A forklift's lifting chains run over two pulleys under the top beam of its moving mast stage. Each pulley's pin is carried by a pair of these, one on each side; that is 600 a year.

Datum is the pin's axis. The pin is 25 mm across, and its groove for a retaining point lies in the plane of one hanger. The beam's underside is 105 mm above the axis and, at the narrowest place, reaches from 78 to 28 mm behind it. A 16 mm bar that keeps the chain on joins the pair, 13 mm behind the axis and 73 above. At the top of its travel the carriage's stop ledge comes up from below, from 27 to 45 mm ahead of the axis, and must be met 40 mm below it. The carriage continues upward 45 mm ahead of the axis. Each hanger is fillet-welded to the beam's underside and takes 7.9 kN straight down.

Since the beam lies behind the pin, the hanger is a bent arm as well as a strap. I use 15 mm S355 plate, laser-cut. Its top edge is welded to 46 mm of the beam, whose middle is 51 mm behind the load: 7,900 x 51 / (15 x 46²/6) = 76 MPa, plus 11 MPa of tension. Fillets of 7.5 mm throat along both faces give the weld the same section.

The foot ends 40 mm below the pin and reaches 39 mm ahead of it. That gives the carriage's ledge 12 mm to stop against and leaves 6 mm to the part that runs past. Above, the front edge slopes back toward the beam. Apart from the set screw's hole, at least 26 mm of steel remains around the pin hole.

An M8 thread comes up from the foot to the pin, for a set screw whose point stands in the groove. The pin holes are reamed as a pair once the keeper bar joins the two plates, so the pin runs true.

The part in CadQuery (millimetres):

```python
"""Pulley hanger, drawn at its x and z on the truck, but with the middle of its thickness at y = 0: the pin's axis is at x = -167, z = 1900, with +x ahead and z up."""

import cadquery as cq

THIN_PLATE = 15
MAST_TOP = 2085
TOP_TIE_T = 80
TOP_TIE_REAR = -245
TOP_TIE_Z = MAST_TOP - TOP_TIE_T
PULLEY_AT = (-167, 1900)
PULLEY_PIN_D = 25
HANGER_Z = PULLEY_AT[1] - 40

x, z = PULLEY_AT
outline = [(TOP_TIE_REAR + 4, TOP_TIE_Z), (x - 36, HANGER_Z), (x + 39, HANGER_Z), (x + 39, z + 20), (x - 5, TOP_TIE_Z)]

part = (
    cq.Workplane("XZ")
    .polyline(outline)
    .close()
    .moveTo(x, z)
    .circle(PULLEY_PIN_D / 2)
    .extrude(THIN_PLATE / 2, both=True)
    .edges(cq.selectors.NearestToPointSelector((x - 36, 0, HANGER_Z)))
    .fillet(10)
)

# for the pin's set screw
set_screw = cq.Workplane("XY", origin=(x, 0, z)).circle(8 / 2).extrude(HANGER_Z - z)

result = part.cut(set_screw)
```
